- A robot's boom swings between two upright plates that stand on its deck. This part joins the plates low down, so that they lean together and not singly when the arm is pushed sideways.
- Datum: deck surface, directly below the swing axis; x forward.
- Plates: 10 mm thick, inner faces 84 mm apart. Both reach at least from x = −44 to 78.
- Swing axis: 88 mm above the deck.
- Boom: 60 mm deep, centred on the axis, with a tail 71 mm behind it. Two screw heads stand 3 mm below its underside, 39 mm ahead of the axis. It swings from 3° below level to 80° up. At 80° its underside is at x = 24, 50 mm above the deck.
- Load: 200 N across the plates at the axis, either way, as when the robot lies on its side. The boom has 0.4 mm of play at each plate, so it pushes on one of them only.
- Outdoors, wet.
- Quantity: 200 a year.

First comes the place. When the boom is level its underside is 58 mm above the deck, and 56 mm at its lowest. When it is raised, its tail sweeps down behind x = 24. A bar from x = 33 to 43 and 50 mm high fits between the two, with 6 mm over it, 3 mm under the screw heads, and 9 mm behind it.

The height does the work. The 200 N push makes 17.6 Nm at the deck. Three M5 screws in each end, at 10, 25 and 40 mm, make that end a stiff corner. The plate that is pushed can bring nearly the whole moment to its own corner: over the 30 mm between the outer screws that is at most about 590 N a screw, which an M5 bears with ease.

The piece is 6061-T6 flat bar, 50 × 10, sawn to 84 mm. The saw cuts set the plates' spacing, so they must be square and true to length. The ends are tapped 12 mm deep, and the bar is anodised for wet use.

The model, in CadQuery:

```python
"""Cheek tie."""

import cadquery as cq

BOOM = 60
CRANK_T = 10
CHEEK_T = 10
CHEEK_GAP = 2
CRANK_FACE = BOOM / 2 + CRANK_T
CHEEK_Y = CRANK_FACE + CHEEK_GAP + CHEEK_T / 2
CHEEK_TIE_X, CHEEK_TIE_T, CHEEK_TIE_H, CHEEK_TIE_SCREWS_Z = 38, 10, 50, (10, 25, 40)
PITCH = {2: 0.4, 2.5: 0.45, 3: 0.5, 4: 0.7, 5: 0.8, 6: 1, 8: 1.25, 10: 1.5, 12: 1.75, 16: 2}  # ISO 261


def tapped_blind(hand, y, m, depth):
    """Tapped holes that enter the end face at y; their core runs two pitches deeper."""
    screws = cq.Workplane("XZ", origin=(0, y, 0)).pushPoints([(CHEEK_TIE_X, z) for z in CHEEK_TIE_SCREWS_Z])
    thread = screws.circle(m / 2).extrude(hand * depth)
    core = screws.circle((m - PITCH[m]) / 2).extrude(hand * (depth + 2 * PITCH[m]))
    return thread.union(core)


half = CHEEK_Y - CHEEK_T / 2
tie = (
    cq.Workplane("XY")
    .box(CHEEK_TIE_T, 2 * half, CHEEK_TIE_H, centered=(True, True, False))
    .translate((CHEEK_TIE_X, 0, 0))
)
for hand in (-1, 1):
    tie = tie.cut(tapped_blind(hand, hand * half, 5, 12))

result = tie
```
